Please design the terminal that joins one solid copper wire to a circuit board when the wire, insulation and all, is pushed down into it. No stripping.

Heights are from the board's top face. The board is 1.0 mm thick, with a plated hole of 0.8 mm for each terminal. Copper is 0.40 to 0.57 mm, insulation 0.86 to 1.20 mm. The wire's centre comes to rest 2.5 to 2.6 mm up. A plastic plate braces the terminal up to 1.2 mm, through a slot of 0.6 x 2.2 mm. Above it, the block that pushes the wire leaves a pocket of 0.8 x 2.2 mm with its ceiling at 4.5 mm.

Soldering is possible, before any plastic is fitted. Current is 1.5 A. Our press blanks strip but can't coin, and won't punch a slot narrower than 0.8 of the thickness. Quantity: 4,000,000 a year.

A flat fork does this in one blanking: its mouth cuts the insulation and its slot squeezes the copper. Phosphor bronze, 0.4 mm thick, gives the tines their spring. Nickel and tin plating suits both the solder and the copper.

The slot is 0.33 mm, just over the 0.32 mm that the press can punch and 0.07 mm under the thinnest wire. The thickest wire is 0.24 mm over it and will set the tines, so a fork shouldn't be reused on thinner wire.

The slot's root is 0.8 mm up, so the wire rests about 1.7 mm or more above it, on tines 0.8 mm wide at the root. The fork is 4.3 mm high, 0.2 mm short of the ceiling, and narrows from 2.0 to 1.7 mm so that the tips can spread.

The leg, 0.6 x 0.4 mm, drops into the hole and is soldered. The mouth is drawn with a 0.1 mm bevel, which must wait for a coining tool.

CAD program (FreeCAD, mm):

```python
"""IDC contact. Insulation displacement contact (IDC)."""

import FreeCAD as App
import Part
from FreeCAD import Vector

GAP = 0.1
FORK_T = 0.4
LEG_W = 0.6
LEG_L = 1.5
FORK_W, FORK_TIP_W, FORK_H, MOUTH_W, MOUTH_H, BEVEL = 2.0, 1.7, 4.3, 1.1, 0.7, 0.1
FORK_SLOT, FORK_ROOT = 0.33, 0.8


def prism(points, thickness):
    """A closed XY outline extruded evenly about z = 0."""
    wire = Part.makePolygon([Vector(x, y, -thickness / 2) for x, y in points + points[:1]])
    return Part.Face(wire).extrude(Vector(0, 0, thickness))


def fork_blank():
    """The fork without its slot; y = 0 is the shoulder that seats on the board."""
    right = [
        (LEG_W / 2, -LEG_L),
        (LEG_W / 2, 0),
        (FORK_W / 2, 0),
        (FORK_W / 2, FORK_H / 2),
        (FORK_TIP_W / 2, FORK_H),
    ]
    left = [(-x, y) for x, y in reversed(right)]
    mouth = prism([
        (-MOUTH_W / 2, FORK_H),
        (-FORK_SLOT / 2, FORK_H - MOUTH_H),
        (FORK_SLOT / 2, FORK_H - MOUTH_H),
        (MOUTH_W / 2, FORK_H),
    ], 2 * FORK_T)
    blank = prism(right + left, FORK_T)
    corners = []
    for e in blank.Edges:
        c = e.CenterOfMass
        upright = abs(c.z) < FORK_T / 4
        if upright and (c.y < -1 or abs(c.x) > LEG_W and abs(c.y - FORK_H / 2) > GAP):
            corners.append(e)
    return blank.makeFillet(FORK_T / 2, corners).cut(mouth)


# round-bottomed slot, open at the tip
r = FORK_SLOT / 2
root_left = Vector(-r, FORK_ROOT + r, -FORK_T)
root_right = Vector(r, FORK_ROOT + r, -FORK_T)
tip_left = Vector(-r, FORK_H, -FORK_T)
tip_right = Vector(r, FORK_H, -FORK_T)
slot_wire = Part.Wire([
    Part.makeLine(tip_left, root_left),
    Part.Arc(root_left, Vector(0, FORK_ROOT, -FORK_T), root_right).toShape(),
    Part.makeLine(root_right, tip_right),
    Part.makeLine(tip_right, tip_left),
])
slot = Part.Face(slot_wire).extrude(Vector(0, 0, 2 * FORK_T))
fork = fork_blank().cut(slot)

# bevel the mouth on the upper face only
mouth_y = FORK_H - MOUTH_H / 2
mouth_edges = []
for e in fork.Edges:
    c = e.CenterOfMass
    if c.z > FORK_T / 4 and abs(c.x) < MOUTH_W / 2 and abs(c.y - mouth_y) < GAP:
        mouth_edges.append(e)
fork = fork.makeChamfer(BEVEL, mouth_edges)

result = fork
Part.show(result)
```
